Job: stiffen the corner between a robot's suspension arm and its pivot tube.

The arm is a 10 mm plate of S355. The tube, of the same steel and 25 mm outside, stands square to it and runs 74 mm inboard from the plate's inner face. A fillet weld already runs round the tube in that corner. Datum: the point where the tube's outer surface meets the plate's inner face, on the side toward the wheel. The plate is about 52 mm wide there and 106 mm wide 78 mm further on. A gearbox begins 97 mm from the datum along the arm.

When the wheel strikes a kerb, 1.7 kN pushes it fore and aft, 109 mm outboard of the plate's middle. This bends the plate across its thickness with 185 N m all along the arm. Spray and road dirt reach the corner. Yearly need: 480.

Beside the tube the plate alone has a section modulus of 52 × 10² / 6 = 867 mm³, and 185 N m puts 213 MPa into it, just where the weld round the tube lies. A rib there, 40 mm deep and 6 mm thick, raises the modulus to about 3,700 mm³, and the stress falls to about 50 MPa.

The rib runs 78 mm along the arm and tapers all the way. Where it ends, the plate is 106 mm wide and carries the moment alone at about 105 MPa. The highest stress lies just before, about 190 MPa in the rib's edge where it is 8 mm deep, and S355 bears that. The gearbox is still 19 mm away.

It is laser cut, and of S355 like the pieces that it is welded to. A 6 mm notch across the inner corner clears the weld round the tube. The tips end 3 and 6 mm wide, since a feather edge would burn away in welding.

CAD program (build123d, mm):

```python
"""Gusset."""

from functools import cache
from build123d import *

PLATE = 6
GUSSET, GUSSET_TOE, GUSSET_NOTCH = (78, 40), 3, 6  # along the arm and along the pivot tube; its blunt ends; room for the tube's weld


@cache
def make_gusset():
    """x runs along the arm from the pivot tube, and y inward along that tube."""
    long, deep = GUSSET
    with BuildPart() as gusset:
        with BuildSketch():
            Polygon((GUSSET_NOTCH, 0), (long, 0), (long, GUSSET_TOE), (2 * GUSSET_TOE, deep), (0, deep), (0, GUSSET_NOTCH), align=None)
        extrude(amount=PLATE / 2, both=True)
    return gusset.part


result = make_gusset()
```
